To open a hot popcorn pot, the cook takes hold of the lid at its centre with a gloved hand.

- The lid's top is flat over 70 mm, in 0.6 mm steel, with a 4.5 mm hole in the middle.
- Steam vents begin 16 mm from the centre and must stay clear.
- The carton leaves 70 mm of height above the lid.
- Opening the lid takes about 3 N. Somebody will also carry the full pot this way: 1.3 kg, or 13 N.
- The inside of the lid touches food.
- Steam, grease, rain and hand washing.
- 20,000 a year.

Gloved fingers need something to hook under, so the knob widens upward, from 20 mm at the base to 30 mm at the top. It is 22 mm high. At 15 mm radius it stays inside the ring of vents. The upper edges are rounded to 2 mm.

It is turned from acacia, which carries heat slowly, then stained and varnished. The wood does sit straight on the hot lid with no spacer, which is a weak spot and a reason for the glove.

A stainless 3.9 × 16 tapping screw comes up from inside the lid and cuts its own thread, so no insert is needed. With a 0.5 mm washer and the sheet in between, about 15 mm of it is in the wood, ample for 13 N. The pilot hole is 2.8 × 16 mm and leaves 5 mm of wood above the drill's point.

The part in CadQuery (millimetres):

```python
"""Knob."""

from math import radians, tan
import cadquery as cq

KNOB_H, KNOB_BASE_D, KNOB_TOP_D, KNOB_BAND, KNOB_EDGE = 22, 20, 30, 4, 2
KNOB_PILOT, KNOB_PILOT_DEPTH = 2.8, 16
DRILL_POINT = 118


def drill_tip(d):
    return d / 2 / tan(radians(DRILL_POINT / 2))


def drilled(d, depth):
    """A blind hole from z = 0 along +z, with the drill's point."""
    return (
        cq.Workplane("XZ")
        .polyline([(0, 0), (d / 2, 0), (d / 2, depth), (0, depth + drill_tip(d))])
        .close()
        .revolve(360, (0, 0, 0), (0, 1, 0))
    )


knob = (
    cq.Workplane("XZ")
    .polyline([
        (0, 0),
        (KNOB_BASE_D / 2, 0),
        (KNOB_TOP_D / 2, KNOB_H - KNOB_BAND),
        (KNOB_TOP_D / 2, KNOB_H),
        (0, KNOB_H),
    ])
    .close()
    .revolve(360, (0, 0, 0), (0, 1, 0))
    .edges("%CIRCLE and (not <Z)")
    .fillet(KNOB_EDGE)
    .cut(drilled(KNOB_PILOT, KNOB_PILOT_DEPTH))
)

result = knob
```
